Protects the upper face of a small magnet-switching board on a drone's landing gear. Datum: the board's centre, z = 0 on the plate below it.

- Board: 35 x 39 mm, 1 mm thick, underside at z = 2 on spacers. Its connectors hang down through the plate.
- Board and plate (3 mm thick) share 2.4 mm holes at (-14, -16) and (14, 16), reached from below.
- Two 1.6 mm leads leave between board and plate toward +x, at y = -7.8 and -11.3. They get tugged and need a grip.
- Above, a screw head comes down to z = 11.9 at (12.5, 19). It must not be touched, also in a landing.
- At the sides: a module at x = -21.5, and a leg's upright face, square to the direction 30 degrees from +x toward +y and 30 mm out along it.
- Dry outdoor use, up to 35 °C. One a year.

The cover should also hold the board, so that one pair of screws does everything. It is a PETG cap of 38 x 42 mm with 0.9 mm walls, which leaves about 0.6 mm round the board.

Two bosses, 5.4 mm across, reach from the roof down to the board's top at z = 3. Thread-forming 2.2 mm screws come up through plate, spacer and board into 1.8 mm pilot holes, and clamp the lot. A 13 mm screw passes 6 mm of these and grips 7 mm of boss.

The roof is at z = 11, 0.9 mm below the screw head. That is the gap at rest. A hard landing on one leg bends the plate upward, by a rough sum as much as 0.9 mm near that leg, so it is still open whether the roof stays clear. Before the first flight, put a pellet of modelling clay on the roof under the head, set the drone down hard on that leg and see whether the clay is pressed through. If it is, lower the roof to z = 10: the gap grows to 1.9 mm, and the screws still grip 7 mm and end flush with the roof.

In the +x wall, a notch 9 mm wide and 4.5 high lets the leads out. Hot-melt glue fills it and takes the tug.

It prints on its roof, with walls and bosses rising from it, so no support is needed.

The part in CadQuery (millimetres):

```python
"""Driver cover."""

import cadquery as cq

PILOT_D = 1.8  # for 2.2 mm thread-forming screws
DRIVER_T = 1
DRIVER_GAP = 2
DRIVER_HOLES = [(-14, -16), (14, 16)]
BENCH_PADS = (14, -9.5)
COVER_W, COVER_L, COVER_H, COVER_WALL = 38, 42, 11, 0.9  # its roof is 0.9 mm below the screw head at rest; a landing is still to be tried
UP = (True, True, False)

seat = DRIVER_GAP + DRIVER_T
cavity = (
    cq.Workplane("XY")
    .box(COVER_W - 2 * COVER_WALL, COVER_L - 2 * COVER_WALL, COVER_H - COVER_WALL, centered=UP)
    .edges("|Z")
    .fillet(2)
)
posts = cq.Workplane("XY", origin=(0, 0, seat)).pushPoints(DRIVER_HOLES).circle(2.7).extrude(COVER_H - seat)
pilots = cq.Workplane("XY", origin=(0, 0, seat)).pushPoints(DRIVER_HOLES).circle(PILOT_D / 2).extrude(COVER_H)
# notch for the two leads, which hot-melt glue grips here
notch = cq.Workplane("XY", origin=(COVER_W / 2, BENCH_PADS[1], 0)).box(4, 9, 4.5, centered=UP)

cover = (
    cq.Workplane("XY")
    .box(COVER_W, COVER_L, COVER_H, centered=UP)
    .edges("|Z")
    .fillet(3)
    .cut(cavity)
    .union(posts)
    .cut(pilots)
    .cut(notch)
)

result = cover
```
